In an air cleaner, a round filter cartridge of 280 mm diameter and 1.6 kg slides in from the front onto a movable seat, which then rises 8 mm and presses the cartridge's foam ring against a plate above with about 150 N. Seen from the cartridge's axis (x forward), two cams lift the seat at (±73.5, 0), it rests when lowered on two 16 mm wide bars across the machine at x = ±90, and two upright 8 mm pins at (-90, ±112.8) guide it and stop the cartridge. The space is 280 mm long and 300 mm wide, and we build 300 machines a year.

A flat plate does all of this: 4 mm 5052-H32, laser-cut, with no bends.

The cams lift on one line along the middle, so the two halves of the plate hang out like wings. Each carries about 75 N at a mean 70 mm. In a plate 240 mm long that gives 8 MPa and a sag of about 0.2 mm at the edge. Stress would allow thinner sheet, but 2 mm would sag eight times as much and squeeze the foam unevenly.

The outline is 240 x 250 mm with R20 corners. It rests across both bars, and its width leaves 8 mm of metal outside the pin holes. These are 8.3 mm. In a plate only 4 mm thick that play lets the seat tilt a few degrees without jamming, so it can settle level under the foam.

CAD program (CadQuery, mm):

```python
"""Filter seat."""

import cadquery as cq

FILTER_D = 280
BEAM_X = 90
SEAT, SEAT_T, DOWEL, DOWEL_PLAY = (240, 250, 20), 4, (8, 35), 0.3


def mirrored(x, y):
    return [(x, -y), (x, y)]


DOWEL_Y = ((FILTER_D / 2 + DOWEL[0] / 2 + DOWEL_PLAY) ** 2 - BEAM_X ** 2) ** 0.5  # the seat's guides are the cartridge's rear stops too
DOWELS = mirrored(-BEAM_X, DOWEL_Y)

result = (
    cq.Workplane("XY")
    .box(SEAT[0], SEAT[1], SEAT_T, centered=(True, True, False))
    .edges("|Z")
    .fillet(SEAT[2])
    .faces(">Z")
    .workplane(origin=(0, 0, 0))
    .pushPoints(DOWELS)
    .hole(DOWEL[0] + DOWEL_PLAY)
)
```
